A rotary position sensor must follow a gear without lost motion, even when their axes don't quite line up. Design the piece between them. Datum: the sensor's axis, with x along the shaft's flats.

- Sensor shaft: 3 mm diameter, with two flats 2 mm apart at y = ±1 mm. It enters from below during assembly.
- Gear: a pocket 4.94 mm along x, 4.0 mm along y and 2.2 mm deep, with 0.3 mm corner radii. In the middle of each long side, a groove 1.8 mm wide goes 0.5 mm further out in y, over the pocket's full depth.
- Axis offset: up to 0.2 mm in x and in y. The sensor shaft must not be bent by it.
- Load: only the sensor's friction, over ±90°.
- Light grease.
- Output: 100,000 a year.

Lost motion would appear directly as a position error, so both driving fits must be tight. An offset needs freedom, so each fit is tight in one direction and free in the other.

The block is 5 × 3.3 × 2.2 mm. Its ends are 0.06 mm tight in the pocket, while its sides have 0.35 mm each, so it can slide along y. The slot for the shaft is 1.94 mm across the flats, again 0.06 mm tight, but 3.7 mm long, so the shaft can move 0.35 mm each way along x. Together the two slides take up the offset. With 0.2 mm in x and in y at once, the axes lie 0.28 mm apart, and as the gear turns, each slide in turn meets all of it. Each grip also eats into the other's freedom: the shaft spreads the long walls by 0.03 mm each, and the pocket shortens the slot by about 0.05 mm. That leaves about 0.32 mm each way when fitted. Slides of only 0.2 mm would keep some 0.17 mm, which is 0.11 mm too little.

Acetal suits this: it is slippery and elastic enough to hold the light grip, and the load is only the sensor's friction. It is injection moulded, with the gate in the middle of a long side, where the pocket's groove clears a stub of up to 0.4 mm. Walls of just under 0.7 mm surround the slot, and a 0.3 mm chamfer on the lower face guides the shaft in.

The part in CadQuery (millimetres):

```python
"""Coupler."""

import cadquery as cq

COUPLER_L, COUPLER_W, COUPLER_H, COUPLER_R = 5, 3.3, 2.2, 0.3
COUPLER_GRIP, COUPLER_FLOAT = 0.06, 0.35  # the float covers an offset of 0.28 and the 0.03 that each grip takes from it
POT_SHAFT_D = 3
POT_FLATS = 2

slot = (
    cq.Workplane("XY")
    .box(POT_SHAFT_D + 2 * COUPLER_FLOAT, POT_FLATS - COUPLER_GRIP, COUPLER_H, centered=(True, True, False))
    .edges("|Z")
    .fillet(COUPLER_R)
)
coupler = (
    cq.Workplane("XY")
    .box(COUPLER_L, COUPLER_W, COUPLER_H, centered=(True, True, False))
    .edges("|Z")
    .fillet(COUPLER_R)
    .cut(slot)
)
slot_edges = coupler.faces("<Z").val().innerWires()[0].Edges()
coupler = coupler.newObject(slot_edges).chamfer(0.3)  # lead-in for the shaft

result = coupler
```
